The rotor shaft of a servo motor, which is also its output. Positions run from the output shoulder, rearward unless noted.
- Output: 19 k6, 40 mm forward; keyway 6 wide, 3.5 deep, for a 30 mm key; M6 centre thread.
- Front bearing, 20 mm bore, from 5 to 19, held by a 1.2 mm circlip in front and a shoulder behind.
- Rotor core from 34 to 94, with a 3 mm plate at each end. All have nominal 22 mm bores and are pressed on from the rear. The core's sheets carry a key 3.9 wide, its tip 10.25 from the axis.
- Rear bearing, 15 mm bore, from 107 to 118.
- Position sensor: 8 mm taper, 1:3, drawn in by an M4 screw, mouth at 123.
- 600 N across the middle of the output and 200 N along it; 19.7 N m peak; 2,500 rpm.
- 12,000 a year.

Everything but the front circlip and bearing comes on from the rear, so the diameters fall that way from a 27 mm collar: 22 for the core, a 20 mm neck, 15 for the bearing and a 12 mm stub. The collar stops the front bearing on one side and the front plate on the other, at 31.

I turn it from C45 bar, mill the keyways and grind the seats. At the inner end of the output keyway, counting only a 15.5 mm circle, bending gives 24 MPa and torsion 27 MPa, or 52 MPa combined. Plain C45 is ample, and the coupling sets the size.

The core seat is 22.06 mm for a press fit. Its keyway is 4 mm wide with its floor 10.1 mm from the axis, under 1 mm deep, since it only sets the core's angle. It is open to the rear so the sheets slide in. Ground shoulders have reliefs 0.25 mm deep, and the steps behind the collar have 0.3 mm chamfers to start their pieces. The sensor's taper is 8 mm long, with the M4 thread behind it.

The part in CadQuery (millimetres):

```python
"""Shaft. z = 0 is the output shoulder and the output points toward +z, so positions to the rear are negative."""

from math import radians, tan
import cadquery as cq

FRONT_BEARING, FRONT_BEARING_Z = (20, 47, 14, 28.6), -19
REAR_BEARING, REAR_BEARING_Z = (15, 35, 11, 21.4), -118
SEAT_FIT = 0.01  # within k5 and k6 on every seat, near the top of k5
CLIP_Z = FRONT_BEARING_Z + FRONT_BEARING[2]
SHAFT_GROOVE_D = 19
SHAFT_GROOVE_W = 1.3
TAP_DRILL = {3: 2.5, 4: 3.3, 6: 5}
PITCH = {3: 0.5, 4: 0.7, 6: 1}
SHAFT_D, SHAFT_L, TIP_CHAMFER = 19, 40, 0.8
SHOULDER_BREAK = 0.2
KEY_W, KEY_L, KEY_DEPTH, KEY_FROM_TIP = 6, 30, 3.5, 4.5
CENTRE_THREAD, CENTRE_DEPTH, CENTRE_CONE_D = 6, 16, 8.5
STACK_FRONT = -34
CORE_BORE = 22
PLATE_FIT = 0.06
CORE_SEAT_D = CORE_BORE + PLATE_FIT
CORE_KEYWAY_W = 4
CORE_KEYWAY_R = 10.1
PLATE_T = 3
COLLAR_D, COLLAR_END = 27, STACK_FRONT + PLATE_T
CORE_SEAT_END, NECK_D = -99, 20
CORE_KEYWAY_ENDS = (CORE_SEAT_END, STACK_FRONT + 0.5)
REAR_SHOULDER_Z = REAR_BEARING_Z + REAR_BEARING[2]
STUB_Z, STUB_D, SHAFT_END = -119, 12, -123
RELIEF_DEPTH = 0.25
TAPER_D = 8
TAPER = 1 / 3
TAPER_SEAT_L, TAPER_THREAD_L = 8, 17


def lean(depth, angle):
    """How far a wall of that draft moves over its depth."""
    return abs(depth) * tan(radians(angle))


def drill_depth(d, depth):
    """The full diameter of a tap drill goes three pitches past its thread."""
    return depth + 3 * PITCH[d]


def blind_hole(d, depth, core, core_depth):
    """A hole from z = 0 downward, which goes on narrower, and ends in the point of a 140 degree drill."""
    points = [(0, 0), (d / 2, 0), (d / 2, -depth), (core / 2, -depth), (core / 2, -core_depth),
              (0, -core_depth - lean(core / 2, 20))]
    return cq.Workplane("XZ").polyline(points).close().revolve(360, (0, 0, 0), (0, 1, 0))


def tapped_hole(d, depth):
    return blind_hole(d, depth, TAP_DRILL[d], drill_depth(d, depth))


SHAFT_STEPS = [(SHAFT_D + SEAT_FIT, 0), (FRONT_BEARING[0] + SEAT_FIT, FRONT_BEARING_Z), (COLLAR_D, COLLAR_END), (CORE_SEAT_D, CORE_SEAT_END),
               (NECK_D, REAR_SHOULDER_Z), (REAR_BEARING[0] + SEAT_FIT, STUB_Z), (STUB_D, SHAFT_END)]
SHAFT_GROOVES = [(SHAFT_D - 2 * RELIEF_DEPTH, 0), (SHAFT_GROOVE_D, CLIP_Z), (FRONT_BEARING[0] - 2 * RELIEF_DEPTH, FRONT_BEARING_Z),
                 (CORE_BORE - 2 * RELIEF_DEPTH, COLLAR_END - SHAFT_GROOVE_W), (REAR_BEARING[0] - 2 * RELIEF_DEPTH, REAR_SHOULDER_Z - SHAFT_GROOVE_W)]
STEP_CHAMFER = 0.3


def shaft_profile():
    """Diameter and z of each corner from the tip; every step has a chamfer toward the end that its piece comes from."""
    tip, journal, collar, *rest = [d for d, _ in SHAFT_STEPS]
    points = [(tip - 2 * TIP_CHAMFER, SHAFT_L), (tip, SHAFT_L - TIP_CHAMFER), (tip, 0), (journal - 2 * SHOULDER_BREAK, 0), (journal, -SHOULDER_BREAK),
              (journal, FRONT_BEARING_Z), (collar - 2 * STEP_CHAMFER, FRONT_BEARING_Z), (collar, FRONT_BEARING_Z - STEP_CHAMFER)]
    for d, narrower, (_, end) in zip([collar, *rest], [*rest, None], SHAFT_STEPS[2:]):
        points += [(d, end + STEP_CHAMFER), (d - 2 * STEP_CHAMFER, end)] + [(narrower, end)] * bool(narrower)
    return points


shaft = (
    cq.Workplane("XZ")
    .polyline([(0, SHAFT_L), *[(d / 2, z) for d, z in shaft_profile()], (0, SHAFT_END)])
    .close()
    .revolve(360, (0, 0, 0), (0, 1, 0))
)
for d, z in SHAFT_GROOVES:
    shaft = shaft.cut(cq.Workplane("XY", origin=(0, 0, z)).circle(COLLAR_D).circle(d / 2).extrude(SHAFT_GROOVE_W))

key_plane = cq.Plane((0, SHAFT_D / 2 - KEY_DEPTH, SHAFT_L - KEY_FROM_TIP - KEY_L / 2), (0, 0, 1), (0, 1, 0))
shaft = shaft.cut(cq.Workplane(key_plane).slot2D(KEY_L, KEY_W).extrude(KEY_W))

# A shallow keyway, open to the rear, clocks the core
core_key_plane = cq.Plane((0, CORE_KEYWAY_R, sum(CORE_KEYWAY_ENDS) / 2), (0, 0, 1), (0, 1, 0))
shaft = shaft.cut(
    cq.Workplane(core_key_plane)
    .slot2D(CORE_KEYWAY_ENDS[1] - CORE_KEYWAY_ENDS[0] + CORE_KEYWAY_W, CORE_KEYWAY_W)
    .extrude(CORE_KEYWAY_W)
)

centre_cone = cq.Solid.makeCone(CENTRE_CONE_D / 2, 0, lean(CENTRE_CONE_D / 2, 60),
                                cq.Vector(0, 0, SHAFT_L), cq.Vector(0, 0, -1))
shaft = shaft.cut(tapped_hole(CENTRE_THREAD, CENTRE_DEPTH).translate((0, 0, SHAFT_L))).cut(centre_cone)

# Seat of the encoder: 8 mm, taper 1:3, M4
taper_seat = cq.Solid.makeCone(TAPER_D / 2, (TAPER_D - TAPER * TAPER_SEAT_L) / 2, TAPER_SEAT_L,
                               cq.Vector(0, 0, SHAFT_END), cq.Vector(0, 0, 1))
taper_thread = tapped_hole(4, TAPER_THREAD_L).rotate((0, 0, 0), (1, 0, 0), 180).translate((0, 0, SHAFT_END))
shaft = shaft.cut(taper_thread).cut(taper_seat)

result = shaft
```
